Behind the padding of a double bed's headboard lies a board that gives the upholstery its shape and takes the push of people leaning back, about 300 N in the middle. From the headboard's centre line and the floor, the padding and cloth leave it a space 1628 mm wide, from 101 to 1160 mm high, with upper corners of 99 mm radius. It is glued to a timber frame whose opening is 1388 x 869 mm. Four M8 bolts pass through at 720 mm either side, 170 and 310 mm up, and eight upholstery buttons have split pins of 1.2 x 3 mm section that pass through at 165 and 495 mm either side, 775 and 960 mm up, to be bent over behind. 600 a year.

The board must be stiff over a large opening, hold glue on both faces and not tear where the button pins are bent over. Plywood does all three, and 12 mm is enough. With a stiffness of about 6000 MPa, and its edges counted as merely supported, 300 N in the middle bends it by 0.0157 x 300 x 869² / 864 000 = 4 mm. Under foam nobody feels that, and the glued edges make it less.

It fills the space it is given, 1628 x 1059 with the two round upper corners, and comes out of a standard 2440 x 1220 sheet. The router cuts outline and holes in one clamping, so the buttons line up in straight rows.

The bolt holes are 10, which gives M8 bolts 1 mm all round. The button holes are 3.3: the split pin's section measures 3.2 across its corners, so it passes without rattling, and the hole stays small enough for the bent legs to bear on wood.

The part in FreeCAD (millimetres):

```python
"""Face board."""

import FreeCAD as App
import Part
from FreeCAD import Vector

LEG_H, RAIL_TOP = 100, 380
MID_Z = (LEG_H + RAIL_TOP) / 2
HEAD_POST_X = 720
BOLT_DZ = 70
CLOTH = 1
HEAD_W = 1650
HEAD_TOP = 1180
HEAD_R = 110
HEAD_FOAM = 10
FACE_T = 12
CORE_W, CORE_R = HEAD_W - 2 * (CLOTH + HEAD_FOAM), HEAD_R - CLOTH - HEAD_FOAM
CORE_Z, CORE_TOP = LEG_H + CLOTH, HEAD_TOP - 20
TEE_HOLE = 10
BUTTON_ZS = (775, 960)
PRONG_HOLE = 3.3
COLUMN = HEAD_W / 5


def headboard(width, bottom, top, radius, thickness):
    board = Part.makeBox(width, top - bottom, thickness, Vector(-width / 2, bottom, 0))
    corners = [
        e
        for e in board.Edges
        if e.BoundBox.ZLength > thickness / 2 and e.CenterOfMass.y > (bottom + top) / 2
    ]
    return board.makeFillet(radius, corners)


HEAD_BOLTS = [(s * HEAD_POST_X, MID_Z + dz) for s in (1, -1) for dz in (-BOLT_DZ, BOLT_DZ)]
BUTTONS = [(k * COLUMN / 2, z) for z in BUTTON_ZS for k in (-3, -1, 1, 3)]

holes = [Part.makeCylinder(TEE_HOLE / 2, FACE_T + 2, Vector(x, y, -1)) for x, y in HEAD_BOLTS]
holes += [Part.makeCylinder(PRONG_HOLE / 2, FACE_T + 2, Vector(x, y, -1)) for x, y in BUTTONS]

board = headboard(CORE_W, CORE_Z, CORE_TOP, CORE_R, FACE_T).cut(holes)

result = board
Part.show(result)
```
